- Leads 6 W from the motor bridge on a ring-shaped circuit board into the aluminium wall below it, in a robot joint.
- The gap between board and wall is 3 mm.
- Angles are counted round the joint's axis. The bridge sits in the quadrant from 270° to 360°, with parts of uneven height facing the wall.
- The wall is flat from radius 15 to 40. An 11 mm hole for the motor's leads is centred on radius 30 at 255°.
- A shaft of 12 mm radius spins in the middle at 3,000 rpm and must never be touched.
- The board is screwed down and may come off for repair.
- It must insulate. 12,000 a year.

Parts of uneven height rule out a hard spacer. A soft sheet of ceramic-filled silicone moulds itself round them, insulates, and stays on the wall when the board comes off.

It is 3.5 mm thick in a 3 mm gap, so the board squeezes it by a seventh. The shape is a sector from 272° to 356°, radius 17 to 39.5. As cut, that fills the bridge's quadrant, stays on the flat of the wall, and keeps 5 mm from the shaft and over 3 mm from the lead hole. Squeezed to 3 mm, it spreads by about 1.2 mm all round. That leaves 3.8 mm to the shaft and 2 mm to the lead hole, less what the parts push aside, and the outer edge hangs 0.7 mm past the flat, which does no harm.

The area is about 930 mm². At 3 W/m K the drop through the pad is 6 × 0.003 / (3 × 0.00093) = 6.5 K. That takes the heat as even, but it enters mainly at the transistors and shunts: through half the area the drop would be 13 K. Contact on both faces adds a kelvin or two, and I expect about 14 K in all, to be measured.

Self-adhesive sheet is cut on a steel-rule die, with 2 mm corners that do not peel.

CAD program (build123d, mm):

```python
"""Thermal pad. Soft ceramic-filled silicone, 3 W/m K. Transistors, shunts and the board's copper press into it, and it leads
their 6 W into the casting: the board should stand about 14 K over the housing, which is still to be measured."""

from math import cos, radians, sin
from types import SimpleNamespace
from build123d import *

LARGE = SimpleNamespace(
    name="Large", r=58, seam=62.9, band=12, face=68.9,
    rim=(18, 62), flank=20, crotch=3, lid_top=70, lid_round=14,
    post_r=49, posts=(45, 135, 225, 315), lid_post=12, lid_screw=8,
    # size 25 gear
    gear_r=55, ring_r=43, spline_r=31, roller=3.5, cam=(-55, -46), screw=4,
    output_z=-58, gear_z=(-52, -32), plate_z=(-29, -24), deck=7,
    gear_bolt_r=51, gear_bolts=range(0, 360, 30), gear_screw=35, gear_dowel=15,
    flange_bolt_r=36.5, flange_bolts=[11.25 + 22.5 * k for k in range(16)], flange_screw=14, pilot_r=32.5,
    # shaft and sealed 6805 bearings
    bearing=(25, 28.8, 37, 7), front_z=-63, rear_z=-33,
    bore_ring=(39, 1.5, 3.2), shaft_ring=(23.9, 1.2, 2.2),  # groove to DIN 472 and DIN 471, the ring's thickness and its wall
    shaft_bore=18, cam_seat=28, collar=31, rotor_seat=24, brake_seat=22, hub_seat=21, sleeve=(16, 13),
    # motor, board, brake and encoders
    stator_r=38, air_gap_r=23, stack=(-18, 4), end_turn=4.5, lead_r=31, bulkhead=(10, 13),
    board_z=16, board_r=53.5, lead_angle=255, window=(20, 28),
    solenoid_r=25, solenoid_angle=180, washer_r=16, encoder_r=20, reader_angle=90,
    wave_strip=0.7, wave_force=500,  # the brake is set to slip at 200 N m on the joint; gravity asks 104
    # N m: motor without end, gear friction at speed, the gear's limit for mean torque, the controller's peak
    motor_torque=1.3, friction=20, gear_torque=140, peak=150, motor_amps=11,
    plate_r=30, grommet_x=44, grommet=(12, 2.7),  # its hole in the plate, and its free bore for bundles of 3.1 and 3.5
    plug_r=44, plugs=dict(J1=19, J2=33, J3=-19, J4=-33, J5=288, J6=165, J7=80, J8=238, J9=62),
    # free lengths: power and bus behind the shaft's and the port's grommet; the fused outlet; motor, brake and both encoders
    tails=((70, 85), (44, 65)), outlet_tail=72, leads=(62, 31, 37, 110),
)
BRIDGE_PAD, BRIDGE_PAD_R, BRIDGE_PAD_ANGLES = 3.5, (17, 39.5), (272, 356)  # between a large board's bridge and the bulkhead


def polar(r, angle):
    return r * cos(radians(angle)), r * sin(radians(angle))


def circle_of(r, angles):
    return [polar(r, a) for a in angles]


start, end = BRIDGE_PAD_ANGLES
with BuildPart() as pad:
    with BuildSketch() as outline:
        Circle(BRIDGE_PAD_R[1])
        Circle(BRIDGE_PAD_R[0], mode=Mode.SUBTRACT)
        Polygon((0, 0), *circle_of(LARGE.r, (start, end)), align=None, mode=Mode.INTERSECT)
        fillet(outline.vertices(), 2)
    extrude(amount=BRIDGE_PAD)

result = pad.part
```
